We are refitting a flooded outrunner motor with a longer shaft that also carries a variable-pitch rotor. Heights are from the plane of the drone's arms.

- Two bearings with 4 mm bore, at 22 to 25 and 41 to 44.
- Motor bell: bore 4 mm, up to 52, M3 set screw at 49.8.
- Bronze pitch sleeve: bore 4 mm, slides between 52.5 and 68.2 and turns with the shaft.
- Rotor hub: blind bore 3.96 mm, floor at 79, M3 set screw at 76.
- Below the lower bearing: a 0.2 mm shim and a 0.6 mm E-clip for a 3.2 mm groove, in a recess reaching down to 18.4.

Torque is 0.15 N·m, thrust 7.5 N either way, at up to 8,000 rpm. One blade loaded alone in water bends the shaft with 0.49 N·m. It works in pool water. Quantity: four a year.

A sleeve slides on this shaft and set screws bite on it, so it needs a hard surface that resists water. I turn it from 420 stainless, harden it to 48 HRC and grind both diameters. It still wants drying after use.

Up to 52 mm it is 4 mm, for bearings and bell. Above that it is 3.96 mm, which gives the sleeve 0.04 mm of play. Bell and bearings go on from the foot, so they never meet the step.

Flats 3.2 mm long, cut to 1.6 mm from the axis, lie under both set screws. They keep screw burrs below the round surface. The lower flat is the weakest place in bending: 490 N·mm / 5.47 mm³ = 90 MPa, small for hardened steel.

The clip groove is 3.2 mm across and 0.65 wide. With the shim it stops the shaft from pulling up out of the bearings. The foot ends at 19.5, inside the recess. Both ends are chamfered for assembly.

CAD program (CadQuery, mm):

```python
"""Motor shaft."""

import cadquery as cq

MOTOR_Z = 22
BELL_H = 30
SET_SCREW_Z = 27.8
SHIM_T = 0.2
SHAFT_D, SHAFT_SLIDE_D, SHAFT_FOOT_Z, SHAFT_TOP_Z = 4, 3.96, 19.5, 79
SHAFT_FLAT, SHAFT_FLAT_L, SHAFT_TOP_CHAMFER = 0.4, 3.2, 0.6
CLIP_D, CLIP_T, CLIP_GROOVE_W = 3.2, 0.6, 0.65  # DIN 6799
CLIP_Z = MOTOR_Z - SHIM_T - CLIP_T
EDGE = 0.3  # chamfer at the foot
ROTOR_Z = 76


r, slide, c, top, step = SHAFT_D / 2, SHAFT_SLIDE_D / 2, EDGE, SHAFT_TOP_CHAMFER, MOTOR_Z + BELL_H
shaft = (
    cq.Workplane("XZ")
    .polyline([(0, SHAFT_FOOT_Z), (r - c, SHAFT_FOOT_Z), (r, SHAFT_FOOT_Z + c), (r, CLIP_Z), (CLIP_D / 2, CLIP_Z), (CLIP_D / 2, CLIP_Z + CLIP_GROOVE_W),
               (r, CLIP_Z + CLIP_GROOVE_W), (r, step), (slide, step), (slide, SHAFT_TOP_Z - top), (slide - top, SHAFT_TOP_Z), (0, SHAFT_TOP_Z)])
    .close()
    .revolve(360, (0, 0), (0, 1))
)

# sunk flats for the set screws of bell and hub
flats = (
    cq.Workplane("XY")
    .pushPoints([(0, r, MOTOR_Z + SET_SCREW_Z), (0, r, ROTOR_Z)])
    .box(SHAFT_D, 2 * SHAFT_FLAT, SHAFT_FLAT_L)
)

result = shaft.cut(flats)
```
